The last gear on the inner drive shaft of a robot's forearm passes the motion of axis 6 into the wrist. Distances are ahead of the gear's rear face.

- Shaft: 12 mm, with a 4 × 4 × 16 mm key sunk 2.5 mm. A thrust washer bears on the rear face, and a circlip sits at 18 mm.
- Mate: 42 teeth, module 1.5, 12 mm wide, flush with the rear face, at 60 mm centres.
- When the wrist is fitted, another gear of 58.5 mm outside diameter slides past lengthwise, also at 60 mm centres. They must not touch.
- Peak torque is 12 Nm in both directions. Backlash shows at the tool.
- Runs in oil.
- Yearly need: 1,500.

At 60 mm centres, module 1.5 allows 80 teeth in all, so this gear has 38. Its tip diameter is 60 mm, and the passing gear clears it by 60 − 30 − 29.25 = 0.75 mm. One tooth more would close that gap to nothing.

The load is light: 12 / 0.0285 = 420 N at the pitch circle, on a full 12 mm of face. Case-hardened 16MnCr5 is chosen for wear, because wear becomes backlash. The blank is turned and broached, the teeth hobbed and hardened, the bore ground so that it runs true, and the flanks honed last. Tooth thickness is set for 0.06 mm of play in the pair.

A 22 mm hub extends 6 mm beyond the teeth and fills the space up to the circlip. This gives the key its full 16 mm, and the hub keeps 3.2 mm of wall over the keyway. The rear face is flat, for the thrust washer.

The part in CadQuery (millimetres):

```python
"""Inner centre gear. Its axis is z, which points ahead; the rear face lies at z = -160, as z counts from the wrist's centre."""

import math
import cadquery as cq

LEAD = 0.5  # lead-in chamfer of seats and shaft ends

# Teeth
module, count = 1.5, 38
start, end = -160, -148
play = 0.06  # play: the backlash of the mesh, half of it off each gear

# Key, DIN 6885; depth: in the shaft
key_width, key_height, key_depth = 4, 4, 2.5

# Blank
tip = module * (count + 2) / 2
hub = 22 / 2
bore = 12 / 2
front = -142
keyway_top = bore + key_height - key_depth + 0.3


def polar(radius, angle):
    return radius * math.cos(math.radians(angle)), radius * math.sin(math.radians(angle))


def flank(module, count, play, pressure=20):
    """(radius, half the tooth's angle) up an involute flank, from root to tip."""
    pitch, alpha = module * count / 2, math.radians(pressure)
    base, root, tip = pitch * math.cos(alpha), pitch - 1.25 * module, pitch + module
    half = (math.pi / 2 - play / 2 / module) / count + math.tan(alpha) - alpha
    radii = [base + (tip - base) * t for t in (0, 0.45, 1)]
    curve = [(r, math.degrees(half - math.tan(math.acos(base / r)) + math.acos(base / r))) for r in radii]
    return [(root, curve[0][1])] + curve


def tooth_gaps():
    """The room between involute teeth; a tooth stands on +x."""
    side, step = flank(module, count, play), 360 / count
    beyond = side[-1][0] + 0.3 * module
    gaps = cq.Workplane("XY", origin=(0, 0, start)).circle(beyond + 2)
    for k in range(count):
        rising, falling = ([polar(r, k * step + s * a) for r, a in side] for s in (-1, 1))
        gaps = gaps.lineTo(*rising[0]) if k else gaps.moveTo(*rising[0])
        gaps = (
            gaps.lineTo(*rising[1])
            .threePointArc(rising[2], rising[3])
            .lineTo(*polar(beyond, k * step))
            .lineTo(*falling[3])
            .threePointArc(falling[2], falling[1])
            .lineTo(*falling[0])
        )
    return gaps.close().extrude(end - start)


blank = (
    cq.Workplane("YZ")
    .polyline([
        (tip - LEAD, start),
        (tip, start + LEAD),
        (tip, end - LEAD),
        (tip - LEAD, end),
        (hub, end),
        (hub, front - LEAD),
        (hub - LEAD, front),
        (bore + LEAD, front),
        (bore, front - LEAD),
        (bore, start + LEAD),
        (bore + LEAD, start),
    ])
    .close()
    .revolve(360, (0, 0, 0), (0, 1, 0))
)

keyway = (
    cq.Workplane("XY", origin=(0, 0, start - 1))
    .box(keyway_top, key_width, front - start + 2, centered=(False, True, False))
)

result = blank.cut(tooth_gaps()).cut(keyway)
```
